This wheel takes the drive from a small pinion and passes it to another one higher up on its own axis, in a servo's gear train. A fixed post stands in the way between the two levels. Heights are from the wheel's underside.

- Driving pinion: 12 teeth, module 0.3, shift +0.45, 7.5 mm away, teeth from -0.3 to 1.2. The ratio is 38:12.
- Post on the wheel's axis: 5.6 mm across, up to 4.05, with a bush flange 3.5 mm across up to 4.30.
- Driven pinion, from 4.30 up: its lower 1.65 mm is turned down to 3.3 mm over the tips (10 teeth, module 0.3, shift +0.4). The wheel fixes there.
- On the driving pinion's axis another pinion, 5.9 mm across, starts at 1.45. A large wheel on the same axis starts at 6.25.

It turns at up to 1,120 rpm in grease and carries 0.2 N m at stall. We need 5,000 a year.

The post rules out a flat wheel, so this one is a bell: a thin toothed rim at the bottom, a wall round the post, and a roof that grips the driven pinion.

The rim has 38 teeth and is 1.1 mm thick, which keeps it 0.35 mm below the 5.9 mm pinion. The load there is 0.2 N m / 5.7 mm = 35 N. The bell is 8 mm outside, 0.55 mm clear of that same pinion, and 6.2 mm inside, 0.3 mm clear of the post. Its bore is 4.4 mm deep, so the roof stays 0.1 mm above the bush flange. The top ends at 5.95 mm, 0.3 mm under the large wheel.

The roof is 1.55 mm thick and broached to the pinion's own tooth form, 0.02 mm tight on the tips. The teeth carry the torque and the press only holds the wheel on.

I turn it from 42CrMo4 bar, bore it in a second grip, then broach, hob and harden it.

The model, in build123d:

```python
"""Second wheel. Bell-shaped: it covers the fixed post and takes the drive up to the driven pinion."""

from math import acos, cos, pi, radians, sin, tan
from typing import NamedTuple
from build123d import *

BASE_Z = 5.2
TOP_Z = BASE_Z + 33.5
DISC_Z = TOP_Z + 1.5
LEAD_IN = 0.3


class Teeth(NamedTuple):
    module: float
    count: int
    shift: float
    backlash: float  # taken off the tooth; least at the output, where it counts most
    topped_d: float = 0  # a pinion's tips are turned down to leave a land of 0.25 module or more

    @property
    def pitch_d(self):
        return self.module * self.count

    @property
    def tip_d(self):
        return self.topped_d or self.module * (self.count + 2 + 2 * self.shift)

    @property
    def root_d(self):
        return self.module * (self.count - 2.5 + 2 * self.shift)


PINION_1, WHEEL_2 = Teeth(0.3, 12, 0.45, 0.015, 4.4), Teeth(0.3, 38, -0.45, 0.015)
PINION_2 = Teeth(0.3, 10, 0.4, 0.015, 3.8)
PINION_3 = Teeth(0.4, 12, 0.45, 0.01, 5.9)
PRESSURE_ANGLE = 20


class Bearing(NamedTuple):
    d: float
    width: float
    inner_ring_d: float
    outer_ring_bore: float
    ball_d: float


UPPER_BEARING = Bearing(13, 3.5, 8, 11, 2)  # 686, 440 N static
SHAFT_GLAND_W = 1.2
LIP_T = 0.6
LIP_Z = DISC_Z - LIP_T
UPPER_BEARING_Z = LIP_Z - SHAFT_GLAND_W - UPPER_BEARING.width
STUB = {PINION_1: (3.9, 3.2), PINION_2: (3.3, 2.55), PINION_3: (5.2, 4.2)}
STUB_GRIP = 0.02
FLANGE_T = 0.25
END_FLOAT, HUB_FLOAT = 0.15, 0.05  # the pinions are ground to length, so the stack holds within 0.1
WHEEL_3_W = 2.1
PINION_3_L = 6.9
WHEEL_GAP = 0.3
WHEEL_1_W = 0.9
PINION_1_L = 2.6
WHEEL_2_W, BELL_D, BELL_BORE_D, BELL_DEPTH = 1.1, 8, 6.2, 4.4
CEILING_Z = UPPER_BEARING_Z
GEAR_TOP_Z = CEILING_Z - FLANGE_T - END_FLOAT
GEAR_3_Z = GEAR_TOP_Z - PINION_3_L
GEAR_1_Z = GEAR_3_Z - HUB_FLOAT - PINION_1_L
WHEEL_2_Z = GEAR_1_Z + WHEEL_1_W + WHEEL_GAP
BELL_H = GEAR_TOP_Z - WHEEL_3_W - WHEEL_GAP - WHEEL_2_Z
UP = (Align.CENTER, Align.CENTER, Align.MIN)


def polar(radius, angle):
    return radius * cos(angle), radius * sin(angle)


def half_tooth(teeth, radius):
    """Half the angle that an involute tooth spans at this radius."""
    involute = lambda a: tan(a) - a
    angle, pitch_r = radians(PRESSURE_ANGLE), teeth.pitch_d / 2
    base_r = pitch_r * cos(angle)
    thick = teeth.module * (pi / 2 + 2 * teeth.shift * tan(angle)) - teeth.backlash
    return thick / teeth.pitch_d + involute(angle) - involute(acos(min(base_r / radius, 1)))


def gear_outline(teeth, tip_d=None):
    """Involute spur teeth, the first on +x."""
    root_r, tip_r = teeth.root_d / 2, (tip_d or teeth.tip_d) / 2
    foot_r = max(root_r, teeth.pitch_d / 2 * cos(radians(PRESSURE_ANGLE)))
    radii = [foot_r + (tip_r - foot_r) * k / 4 for k in range(5)]
    step, edges = 2 * pi / teeth.count, []
    for middle in (k * step for k in range(teeth.count)):
        rise, fall = ([polar(r, middle + side * half_tooth(teeth, r)) for r in radii] for side in (-1, 1))
        root = [polar(root_r, middle + turn) for turn in (half_tooth(teeth, root_r), step / 2, step - half_tooth(teeth, root_r))]
        edges += [Edge.make_spline([Vector(p) for p in flank]) for flank in (rise, fall)]
        edges += [Edge.make_three_point_arc(rise[-1], polar(tip_r, middle), fall[-1]), Edge.make_three_point_arc(*root)]
        if foot_r > root_r:
            edges += [Edge.make_line(fall[0], root[0]), Edge.make_line(polar(root_r, middle - half_tooth(teeth, root_r)), rise[0])]
    face = Face(Wire(edges))
    return face if face.normal_at().Z > 0 else -face


def rim_at(part, z):
    """The outer edges of the widest face at this height."""
    faces = part.faces().filter_by(Plane.XY).filter_by(lambda f: abs(f.center().Z - z) < 0.001)
    return max(faces, key=lambda f: f.bounding_box().diagonal).outer_wire().edges()


def stub_bore(teeth):
    """The broached bore of a wheel: its pinion's stub teeth, tight on their tips."""
    stub_d, pilot_d = STUB[teeth]
    with BuildSketch() as sketch:
        add(gear_outline(teeth, stub_d - STUB_GRIP))
        Circle(pilot_d / 2)
    return sketch.sketch


with BuildPart() as part:
    extrude(gear_outline(WHEEL_2), WHEEL_2_W)
    Cylinder(BELL_D / 2, BELL_H, align=UP)
    chamfer(rim_at(part, BELL_H), LEAD_IN)
    Cylinder(BELL_BORE_D / 2, BELL_DEPTH, align=UP, mode=Mode.SUBTRACT)
    extrude(stub_bore(PINION_2), BELL_H, mode=Mode.SUBTRACT)

result = part.part
```
